Four guide blocks in a router slide have to move as one carriage, and this plate ties them together. Take its middle as datum, x along the travel.

The blocks' bosses, each 88 x 12 mm on top, stand at (±65, ±75), with two M6 threads each, 25 mm either side of centre along x. At y = -75 each boss has a fixed 6 mm dowel standing 6 mm out. At y = +75 the blocks are shifted by up to 0.15 mm to take out play, using pins with a 6 mm head that turns in this plate.

A flat tool plate lies on top, located by 6 mm dowels at (-120, -75) and (120, 75). Tooling uses M6 threads at x = -120, -71.5, 3.5, 103.5 and 120 with y = ±100; at x = -118.5, -18.5 and 81.5 with y = ±50; and at (±120, 0). The tool plate may see 3,200 N from the front or the side. 200 a year.

The tool plate must lie flat, so every screw head here has to disappear. In 8 mm of 6061 I sink the eight block screws by 4 mm. That hides a 3.3 mm button head and leaves 4 mm of metal under it. The tooling threads get the full 8 mm.

The outline is 255 x 220 mm, which leaves 7.5 mm beyond the end threads and 10 mm beyond the side ones.

Clearance holes of 6.6 mm would give each screw 0.3 mm of play, but its 10.5 mm head has only 0.25 mm in the 11 mm counterbore. The adjustable row needs 0.15 mm. The four holes over the blocks and the two for the tool plate's dowels are all 6 mm right through, with lead-ins on top. The blocks' pins enter from below, led in by their own chamfers.

Both faces are milled, since the blocks sit on one and the tool plate on the other. The blocks' dowel holes are reamed in one set-up, so that the fixed row's two lie in line with the travel. It is then anodised with the six 6 mm holes plugged: a 0.01 mm film would narrow them by about as much, and that is all the room the adjusting pins' 5.99 mm heads have to turn in.

CAD program (build123d, mm):

```python
"""Carriage plate."""

from build123d import *

CLEAR = {3: 3.4, 4: 4.5, 5: 5.5, 6: 6.6}  # clearance holes
SINK = {3: 6, 4: 8, 5: 9.5, 6: 11}  # counterbores
EDGE, BREAK = 0.5, 0.3  # edge breaks and lead-ins; the lighter break round the underside
CORNER_R = 1  # the upright corners of plates
LINE = 75  # the two guide lines, from the middle
BLOCK_PITCH = 130
BLOCK_SCREW_PITCH = 50
DOWEL_D = 6
CARRIAGE_L, CARRIAGE_W, CARRIAGE_T, CARRIAGE_SINK = 255, 220, 8, 4
CARRIAGE_THREADS = ([(x, side * 100) for x in (-120, -71.5, 3.5, 103.5, 120) for side in (1, -1)]
                    + [(x, side * 50) for x in (-118.5, -18.5, 81.5) for side in (1, -1)] + [(-120, 0), (120, 0)])
TOOL_DOWELS = [(-120, -LINE), (120, LINE)]
TOP = (Align.CENTER, Align.CENTER, Align.MAX)


def bore(d, depth):
    """A hole down from each current location."""
    Cylinder(d / 2, depth, align=TOP, mode=Mode.SUBTRACT)


def sunk(d, sink, through):
    """A counterbored clearance hole."""
    bore(SINK[d], sink)
    bore(CLEAR[d], through)


def seat(d, depth):
    """A bore with a lead-in."""
    bore(d, depth)
    Cone(d / 2, d / 2 + EDGE, EDGE, align=TOP, mode=Mode.SUBTRACT)


def on_top(points, z):
    return [(x, y, z) for x, y in points]


BLOCK_POINTS = [(i * BLOCK_PITCH / 2, j * LINE) for j in (-1, 1) for i in (1, -1)]  # the first two are the fixed row
BLOCK_SCREW_POINTS = [(x + side * BLOCK_SCREW_PITCH / 2, y) for x, y in BLOCK_POINTS for side in (1, -1)]


def plate_outline(length, width):
    with BuildSketch() as shape:
        RectangleRounded(length, width, CORNER_R)
    return shape.sketch


def plate_blank(length, width, thickness):
    with BuildPart() as blank:
        extrude(plate_outline(length, width), thickness)
        chamfer(blank.faces().sort_by(Axis.Z)[-1].edges(), EDGE)
        chamfer(blank.faces().sort_by(Axis.Z)[0].edges(), BREAK)
    return blank.part


with BuildPart() as plate:
    add(plate_blank(CARRIAGE_L, CARRIAGE_W, CARRIAGE_T))
    with Locations(*on_top(BLOCK_SCREW_POINTS, CARRIAGE_T)):
        sunk(6, CARRIAGE_SINK, CARRIAGE_T)
    with Locations(*on_top(BLOCK_POINTS + TOOL_DOWELS, CARRIAGE_T)):
        seat(DOWEL_D, CARRIAGE_T)
    with Locations(*on_top(CARRIAGE_THREADS, CARRIAGE_T)):
        bore(6, CARRIAGE_T)

result = plate.part
```
